- Four of these carry a 6 mm aluminium plate with a valve terminal above the rails of a panel gripper; together plate and terminal weigh about 8.3 kg.
- Datum: the rail's top face. Each part stands there across an 8.2 mm slot.
- An M8 screw passes down through plate and part into a nut in the slot. The nut's thread runs from 3.3 to 10.9 mm below the datum; the slot is 12.2 mm deep.
- Under the plate, suction stems rise 43 mm above the datum, and their 8 mm air tubes must bend away freely.
- Acceleration: about 12 m/s² sideways.
- Yearly number: 2,000.

Height is the real question. The stems take 43 mm, and the tubes need room to turn. At 104 mm the plate clears the stems by 61 mm. That length also suits a standard M8 x 120 screw: less 6 mm of plate and 104 of post, its tip ends 10 mm below the rail's face. It then fills 6.7 mm of the nut's thread and stays 2.2 mm off the slot's floor.

The load is small. 8.3 kg at 12 m/s² is 100 N, or 25 N for each post, so a slim tube will do. With 20 mm outside diameter it still rests on 5 mm of rail each side of the slot, the full thickness of its wall. The 10 mm bore passes the screw with 1 mm to spare all round.

It is sawn from 6063-T6 tube and weighs about 0.07 kg. All four are cut to one length, so that the plate lies flat.

The part in FreeCAD (millimetres):

```python
"""Valve post."""

import FreeCAD as App
import Part
from FreeCAD import Vector

VALVE_POST_L = 104
VALVE_POST = (10, 20)


def make_ring(bore, outside, height):
    body = Part.makeCylinder(outside / 2, height)
    return body.cut(Part.makeCylinder(bore / 2, height))


result = make_ring(*VALVE_POST, VALVE_POST_L)
Part.show(result)
```
